Eight of these stand under the floor frame of a one-tonne palletizing robot, 480 a year.

Each is welded under a 50 mm square steel block, whose centre is the datum. The frame tube above the block overhangs it to 30 mm on the outer side, and an installer's socket must pass straight down beside that tube. The foot has to be set level on an uneven concrete floor and then held by one M16 floor anchor. At worst it carries 2.5 kN downwards, also while it is being levelled, or 1.3 kN upwards when the loaded arm points away. The hall is dry.

Levelling and anchoring both need access from above, so the plate reaches out beyond the tube. It is 140 x 100 mm, with 95 mm on the outer side of the block's centre. Both holes are centred 67 mm out, 37 mm from the tube's face, which leaves room for a socket.

One hole is 18 mm for the M16 anchor. The other is tapped M12 for a jacking bolt: it raises the foot, shims fill the gap, and the anchor draws everything down. The holes are 38 mm apart, so anchor washer and bolt head don't meet.

While jacking, 2.5 kN acts 42 mm from the block's face. The block holds only 50 mm of the plate's width, so in 10 mm S235 that is 105,000 / 833 = 126 MPa. The bolt also sits 26 mm off the block's middle, which twists the plate: 65,000 / 1,455 = 45 MPa in shear. Together they make 148 MPa, against a yield of 235. The thickness also gives the M12 thread over five turns. The plate is laser-cut, then tapped.

CAD program (OpenSCAD, mm):

```openscad
// Foot plate.

$fn = 96;

FOOT_L = 140;
FOOT_W = 100;
FOOT_T = 10;
FOOT_HEEL = 45;
// a foot is jacked level by an M12 bolt, shimmed, and drawn down by an M16 floor anchor
ANCHOR_HOLE = 18;
ANCHOR_AT = [67, -12];
JACK_THREAD = 12;
JACK_AT = [67, 26];

module rect(x0, x1, y0, y1, r = 0) {
    translate([x0 + r, y0 + r])
        offset(r = r)
            square([x1 - x0 - 2 * r, y1 - y0 - 2 * r]);
}

module disc(d, at = [0, 0]) {
    translate(at)
        circle(d = d);
}

linear_extrude(height = FOOT_T)
    difference() {
        rect(-FOOT_HEEL, FOOT_L - FOOT_HEEL, -FOOT_W / 2, FOOT_W / 2, 6);
        disc(ANCHOR_HOLE, ANCHOR_AT);
        disc(JACK_THREAD, JACK_AT);
    }
```
